Design the shank of a small folding anchor. It carries the line's pull to the crown and guides a sliding lock collar. Heights are from the mouth of the crown's socket.

- Crown: drilled socket, 17.5 mm diameter and 24 mm deep; the shank is joined into it for good.
- Collar: 28.5 mm tall, bore 19 mm, two opposite keyways 28.5 mm across and 7.5 mm wide. It goes on over the foot, must rise until its underside is at 120 mm, and must never come off the top.
- Twisted, the collar wedges upward against the shank at two heights, 20.5 and 112.5 mm. Its two ramps have 18 mm lead and rise clockwise seen from above. It presses with up to 790 N.
- Top: takes a DIN 5299 C 6 x 60 snap hook, whose gate opens 8 mm.
- Room: up to 285 mm.
- Pull at the top: 500 N, along or across, without bending.
- Salt water; low cost, and weight at the line end helps. 20,000 a year.

Bending decides the bar. With 500 N across the eye, the 17 mm section 218.5 mm below it sees 109 Nm / 482 mm³ = 227 MPa. Ductile iron 500-7 yields at 320 MPa; a 15 mm bar would reach 330. The foot is turned to 17.4 mm for a silver-brazed joint and tapers into the bar above the socket, so no shoulder sits where the bending peaks.

Two pairs of lugs, 26.5 mm across and 5.5 mm wide, pass the keyways with 1 mm a side and reach 3.75 mm beyond the collar's bore. Their undersides slope with its ramps.

The head swells to 35 mm, which stops the collar and adds weight at the line end. Two scoops flatten it to a 9 mm tongue. The 16 mm eye is flared and rounded for the hook, and the 6.5 mm of iron above it passes the gate.

The shank is sand cast lying down. Eye and lugs point along the mould's pull, so no core is needed. Zinc and powder cover it.

The model, in CadQuery:

```python
"""Shank. Heights (_Z) and LENGTH count from 65 mm below the mouth of the crown's socket, which is at HUB_Z."""

from math import cos, pi, radians, sin, tan
import cadquery as cq

LENGTH = 310
DRAFT = 1.2
SHANK_D, NECK_Z = 17, 228
HEAD = [(11.5, 249), (16, 264), (17.5, 276), (15.5, 294), (9, 307)]  # radius, height
EYE_T, SCOOP_Z, SCOOP_ANGLE, SCOOP_R = 9, 293, 33, 12
EYE_Z, EYE_D, EYE_FLARE = 295.5, 16, 22  # its rim passes the 8 mm gate of a DIN 5299 C 6 x 60 hook
LUG_SPAN, LUG_W = 26.5, 5.5
OPEN_LUG_Z, OPEN_LUG_L = 85.5, 7
FOLDED_LUG_Z, FOLDED_LUG_L = 177.5, 10
SOCKET_D, SOCKET_DEPTH, BRAZE_GAP = 17.5, 24, 0.1  # the gap is on the diameter
RUN_OUT = 6
LEAD_IN = 1
HUB_Z = 65
RAMP_LEAD = 18
PLAY = 2  # of bore and keyways, on the width


def slope(angle):
    return tan(radians(angle))


def lock_lug(z, length):
    """Its underside slopes with the collar's ramp."""
    half = LUG_W / 2
    rise = half * RAMP_LEAD / (pi * (LUG_SPAN - PLAY))
    section = (
        cq.Sketch()
        .polygon([(-half, z + rise), (half, z - rise), (half, z + length), (-half, z + length), (-half, z + rise)])
        .vertices()
        .fillet(1)
    )
    return (
        cq.Workplane("YZ")
        .placeSketch(section)
        .extrude(LUG_SPAN / 2, taper=DRAFT)
        .faces(">X")
        .edges()
        .fillet(0.6)
    )


r, foot, end = SHANK_D / 2, (SOCKET_D - BRAZE_GAP) / 2, HUB_Z - SOCKET_DEPTH
shank = (
    cq.Workplane("YZ")
    .moveTo(0, end)
    .lineTo(foot - LEAD_IN, end)
    .lineTo(foot, end + LEAD_IN)
    .lineTo(foot, HUB_Z + RUN_OUT)
    .lineTo(r, HUB_Z + 2 * RUN_OUT)
    .lineTo(r, NECK_Z)
    .spline([*HEAD, (0, LENGTH)], tangents=[(0, 1), (-1, 0)], includeCurrent=True)
    .close()
    .revolve(360, (0, 0, 0), (0, 1, 0))
)

# Two scoops flatten the head to its eye
scoop = (
    cq.Workplane("XZ", origin=(EYE_T / 2, 25, SCOOP_Z))
    .polyline([(0, 0), (20, -20 / slope(SCOOP_ANGLE)), (20, 30), (0, 30)])
    .close()
    .extrude(50)
    .edges("|Y")
    .edges("<X")
    .edges("<Z")
    .fillet(SCOOP_R)
)
shank = shank.cut(scoop).cut(scoop.mirror("YZ"))
shank = shank.edges().filter(lambda e: abs(e.Center().x) > 1 and e.geomType() != "LINE").fillet(4)

# Flared eye for the line or a DIN 5299 C 6 x 60 hook
lip_x = EYE_T / 2 * sin(radians(EYE_FLARE))
lip_r = EYE_D / 2 + EYE_T / 2 * (1 - cos(radians(EYE_FLARE)))
mouth = lip_r + (20 - lip_x) * slope(EYE_FLARE)
eye = (
    cq.Workplane("XY", origin=(0, 0, EYE_Z))
    .moveTo(-20, 0)
    .lineTo(20, 0)
    .lineTo(20, mouth)
    .lineTo(lip_x, lip_r)
    .threePointArc((0, EYE_D / 2), (-lip_x, lip_r))
    .lineTo(-20, mouth)
    .close()
    .revolve(360, (0, 0, 0), (1, 0, 0))
)
shank = shank.cut(eye)
shank = (
    shank.faces("%CONE")
    .edges()
    .filter(lambda e: abs(e.Center().x) > 2 and e.geomType() != "LINE")
    .fillet(2)
)

for lug in (lock_lug(OPEN_LUG_Z, OPEN_LUG_L), lock_lug(FOLDED_LUG_Z, FOLDED_LUG_L)):
    shank = shank.union(lug).union(lug.rotate((0, 0, 0), (0, 0, 1), 180))

result = shank
```
